A driverless reach truck slides its mast along its legs on four rollers, two a side; this piece is one side's runway, at -25 °C. From the front roller's centre at full reach, roller centres work from 0 to 895 mm aft. The rollers are 149.6 mm in diameter, with other grades to suit the height as rolled, and 45 mm wide, and are held from above and below. Their outer faces run 28 mm inboard of the leg beam's flat side, which carries the runway; a small side roller needs an upright face 3 mm further out. A front roller presses down with 40 kN, a rear one up with 26 kN. On the left side two M8 screws hold a charging collector from below, 543 and 647 mm aft and 13 mm inboard of the beam, reaching in 14 to 20 mm. A wheel housing's lid slopes up past the runway's top edge 46 mm ahead of the datum, and runs on 1 mm above the runway; under the lid the housing is open to the front roller as far as 80 mm ahead. We need 300 a year, left and right together.

The rollers need two flanges and a web, so I saw the runway from rolled channel, 200 x 70 x 25 mm in S355J2. That grade is impact-tested at -20 °C, which at this thickness is good for -25 °C. Its inside height of 150 mm leaves the roller 0.4 mm of play; rolling can stray by more than that, so each channel is measured and gets rollers of the grade that fits. The 25 mm web puts the side roller's face where it is wanted.

The roller's middle stands 25.5 mm from the web. From there the 40 kN fan out at about 45°, to 51 mm of flange at the root, which sees 40,000 x 25.5 / (51 x 25² / 6) = 192 MPa. S355 of this thickness yields at 345 MPa, 1.8 times as much. A thinner flange would also dent and make the mast nod.

The length is 992 mm: 42 mm ahead of the foremost contact, 4 mm short of the slope of the housing's lid, and 55 mm behind the last.

The M8 threads lie in line with the web, so they can be 24 mm deep, with the drill running on into solid steel. The section is symmetrical, so the same piece turned over serves the right side, where its threads stay unused.

The part in CadQuery (millimetres):

```python
"""Reach track. The threads take the charging collector; on the right they face up, unused.
z runs aft from the front end, which lies 42 mm ahead of the brief's datum; y runs inboard from the leg beam, and x points down as the piece lies on the left."""

import cadquery as cq

PITCH = {8: 1.25}
TRACK_DEPTH = 200
TRACK_WIDTH = 70
TRACK_WALL = 25
FRAME_Y, FRAME_T, BEAM_T = 508, 20, 50
BEAM_Y = FRAME_Y - FRAME_T
TRACK_Y, TRACK_X = BEAM_Y - BEAM_T, (158, 1150)
SHOE_X = 795
SHOE_Y = -425


def whole(half):
    """The outline that one half (y, z) belongs to."""
    return [*half, *((-y, z) for y, z in reversed(half))]


def holes(body, d, depth, plane, points):
    return body.cut(cq.Workplane(plane).pushPoints(points).circle(d / 2).extrude(-depth))


def taps(body, d, depth, plane, points):
    """Blind threads, with the core hole three pitches deeper."""
    body = holes(body, d, depth, plane, points)
    return holes(body, round((d - PITCH[d]) * 20) / 20, depth + 3 * PITCH[d], plane, points)


def channel(depth, width, wall):
    """A rolled section, its back on the sketch's x axis and its flanges toward +y."""
    a, b = depth / 2, depth / 2 - wall
    return cq.Workplane("XY").polyline(whole(((a, 0), (a, width), (b, width), (b, wall)))).close()


SHOE_SCREWS = ((-52, 0), (52, 0))
SHOE_PLANE = cq.Plane.named("YZ", origin=(TRACK_DEPTH / 2, SHOE_Y + TRACK_Y, SHOE_X - TRACK_X[0]))

part = channel(TRACK_DEPTH, TRACK_WIDTH, TRACK_WALL).extrude(TRACK_X[1] - TRACK_X[0])
part = taps(part, 8, 24, SHOE_PLANE, [(v, u) for u, v in SHOE_SCREWS])

result = part
```
